One switch arm of a contact gauge gets its current through a spiral spring. Design the conductor from that spring to its screw terminal, for 1 A at up to 380 V AC.

Datum: the front of an insulating base, on the arm's axis, y up. The conductor lies on the base, and an insulating deck clamps it at 0.8 mm height over x ±5.5, y -10.4 to -27.8. Through it stand a 3.4 mm bearing boss on the axis and two 4 mm dowels at (0, -14) and (0, -25).

The spring's 1 mm ribbon ends along y = -6.6, from x = -1.5 to 0, at 1.5 to 2.5 mm height. A counterweight of 9 mm radius turns 3.3 mm above the base, and a pin sweeps past at 11 mm radius. The terminal is an M3 screw in a 7.4 mm pillar at (-11.5, -32), 14 mm high.

Plates of other circuits lie from 7 mm height upward; between y = -10 and -28 they reach x = -5.5, and less below. Stay 3 mm from them. Make 20,000 a year.

The current starts near the arm's axis, low in the stack, and ends 14 mm higher on the pillar. One bent strip of sheet does this with no joint between spring and screw.

It is 0.8 mm brass, which fills the gap under the deck, takes solder and bends without cracking at an inside radius of one thickness. A progressive die cuts and bends it; nickel plating keeps the terminal face from tarnishing.

A tab 3 mm wide is cut from the plate's own window and bent up, with its face at y = -6.6 for the ribbon. It ends at 2.8 mm height, 0.5 mm below the counterweight.

The riser stands out at x = -10, which leaves 3.1 mm to the plates above. It is 2.8 mm wide and the strip that leads to it 2.4 mm, so 1 A is at most 1 / (2.4 x 0.8) = 0.52 A/mm² there. Its top bends over to a 6.4 mm pad on the pillar.

The 4.1 mm holes locate on the dowels. The 3.6 mm centre hole clears the bearing boss, so the arm's pivot runs in plastic, not on live metal.

The model, in build123d:

```python
"""Min plate."""

from build123d import *

UP = (Align.CENTER, Align.CENTER, Align.MIN)
COLLET_LIFT = 0.4
COLLET_H = 1.6
SPIRAL_TAIL = 1.5
ANCHOR_R = 6.6
BASE_FRONT = -1.5
STOREY = 7
DISC_D = 19
SHEET_T = 0.8
LEVELS = [BASE_FRONT + n * STOREY for n in range(4)]
COLUMN_W, COLUMN_L, COLUMN_Y = 11, 17.4, -19.1
STACK_SCREWS = [(0, -14), (0, -25)]
PILOT_D = 4
BEARING_BOSS = 3.4
TERMINAL_X, TERMINAL_Y = (-11.5, 11.5, 0), -32  # minimum, maximum, common
RISER_X, RISER_Y, RISER_W = 10, -27, 2.8
POST_FOOT = 5.4
MIN = 0
SIDE = (1, -1)


def bent(plane, points, t, width):
    """A strip whose middle follows the points, bent with an inside radius of one thickness."""
    with BuildPart() as strip:
        with BuildSketch(plane):
            with BuildLine():
                FilletPolyline(*points, radius=1.5 * t)
            trace(line_width=t)
        extrude(amount=width / 2, both=True)
    return strip.part


def keyhole():
    with BuildSketch() as outline:
        Circle(DISC_D / 2)
        RectangleRounded(COLUMN_W, COLUMN_L / 2 - COLUMN_Y, 2, align=(Align.CENTER, Align.MAX))
    return outline.sketch


storey = MIN

t, terminal, rise = SHEET_T, (TERMINAL_X[storey], TERMINAL_Y), LEVELS[2] - LEVELS[storey]
with BuildPart() as plate:
    with BuildSketch():
        add(keyhole())
        if rise:
            x = -SIDE[storey] * RISER_X
            with Locations((x / 2, RISER_Y + 3.2)):
                Rectangle(RISER_X + RISER_W, 2.4)
            with Locations((0, -ANCHOR_R - 2 * t)):
                RectangleRounded(5, 4.2, 0.5, align=(Align.CENTER, Align.MIN), mode=Mode.SUBTRACT)
        else:
            RectangleRounded(COLUMN_W, -TERMINAL_Y, 4, align=(Align.CENTER, Align.MAX))
    extrude(amount=t)
    with Locations((*terminal, rise)):
        Cylinder(3.2, t, align=UP)
    if rise:
        add(bent(Plane.YZ.offset(x), [(RISER_Y + 3, t / 2), (RISER_Y, t / 2), (RISER_Y, rise + t / 2), (TERMINAL_Y, rise + t / 2)], t, RISER_W))
        tab = -ANCHOR_R - t / 2  # anchor of the spiral
        add(bent(Plane.YZ, [(tab - 2, t / 2), (tab, t / 2), (tab, t + COLLET_LIFT + COLLET_H)], t, 2 * SPIRAL_TAIL))
    for places, d in ((STACK_SCREWS, PILOT_D + 0.1), ([terminal], 3.2), ([(0, 0)], BEARING_BOSS + 0.2 if rise else POST_FOOT + 0.1)):
        with Locations(places):
            Hole(d / 2)

result = plate.part
```
